- Soft edge round the face of an X-ray detector, to meet a patient before anything hard does, from the front or the side.
- Datum: the face of the detector's tray; "ahead" is towards the patient.
- A contact strip 4 mm thick wraps the tray's edge. Its front lies 4 mm ahead. Its sides form a square of 523 mm there, widening to 525 mm at 19 mm behind the datum. It opens at 20 N.
- The strip leaves a square window of 492 mm. The detector behind it is 464 mm square and must stay uncovered.
- A hard cover, 539 mm square, begins 77 mm behind the datum. Three hard lift keys stand on its sides, centred 113 mm behind the datum. Two reach 278 mm from the centre of the square; the third, on a raised shield, reaches 286 mm.
- The tray gives way by 10 mm, on four sprung switches that stop the drives.
- Disinfectant, daily. 300 needed each year.

Anything that touches the edge must reach the foam first and then the strip. The bumper is therefore a square ring with an L-shaped section. Its front lip puts 11 mm of foam ahead of the strip, and its sides are about 33 mm thick. Outside it measures 590 mm, which stands some 25 mm beyond the hard cover on every side. The lift keys set this size. A ring of 554 mm would still stand 7 mm beyond the cover, but at 277 mm from the centre it would fall 1 mm short of two keys and 9 mm short of the third, so a body that comes flat against that side would meet a hard key first. At 295 mm the foam leads two of them by 17 mm and the third by 9 mm. A hand or an elbow behind the ring can still meet a key or the cover without touching the foam.

The ring is 34 mm deep, from 15 mm ahead of the tray's face to 19 mm behind it, as far as the strip reaches. Its window follows the strip's 492 mm, which keeps foam out of the image. A head or an elbow fits into the window and meets the tray's hard face without touching the foam; there only the tray's switches stop the drives.

It is foamed in a closed mould from self-skinning polyurethane, which wipes clean. The ring holds 2.6 litres, about twice as much as one of 554 mm, and the tray's springs have to bear it when the detector leans past level. A light grade of 200 kg/m³ keeps it to 0.5 kg. The tray and all that it carries then weigh about 25 N. At 27° past level, the farthest that the detector leans, 11 N of that press on the four springs, which hold 12 N together. A heavier grade could therefore open the switches and stop the drives with nobody near. The upper mould half forms the opening, so the window has 2° of draft. The outer rims have 16 mm radii and the corners 56 mm.

CAD program (CadQuery, mm):

```python
"""Detector bumper. Meets the patient ahead of the tray, from above or from the side, and presses the contact strip.
The datum, the tray's face, lies at z = 435; the patient is towards -z."""

import cadquery as cq

DRAFT = 2
BUMPER, BUMPER_LEAD, BUMPER_OPENING, CONTACT = 34, 15, 246, 4  # depth, lead over the tray's face, half the window's width, thickness of the contact strip
DETECTOR_HALF = 270
BUMPER_HALF = 295  # half the ring's outside width, 9 beyond the farthest lift key
DETECTOR_FACE = 435
DETECTOR_SEAM = 512


def at_z(z):
    return cq.Workplane("XY", origin=(0, 0, z))


def rounded_square(half, radius):
    return cq.Sketch().rect(2 * half, 2 * half).vertices().fillet(radius).reset()


def tray_body(inset=0):
    return (
        at_z(DETECTOR_SEAM + 10)
        .placeSketch(rounded_square(DETECTOR_HALF - 8 - inset, 42 - inset))
        .extrude(DETECTOR_FACE - DETECTOR_SEAM - 10 + inset, taper=3)
        .faces("<Z")
        .edges()
        .fillet(8 - inset)
    )


def bumper_opening():
    return (
        at_z(DETECTOR_FACE + 1)
        .placeSketch(rounded_square(BUMPER_OPENING, 28))
        .extrude(-BUMPER_LEAD - 1, taper=DRAFT)
    )


result = (
    at_z(DETECTOR_FACE - BUMPER_LEAD)
    .placeSketch(rounded_square(BUMPER_HALF, 56))
    .extrude(BUMPER)
    .faces("|Z")
    .edges()
    .fillet(BUMPER / 2 - 1)
    .cut(tray_body(-CONTACT))
    .cut(bumper_opening())
)
```
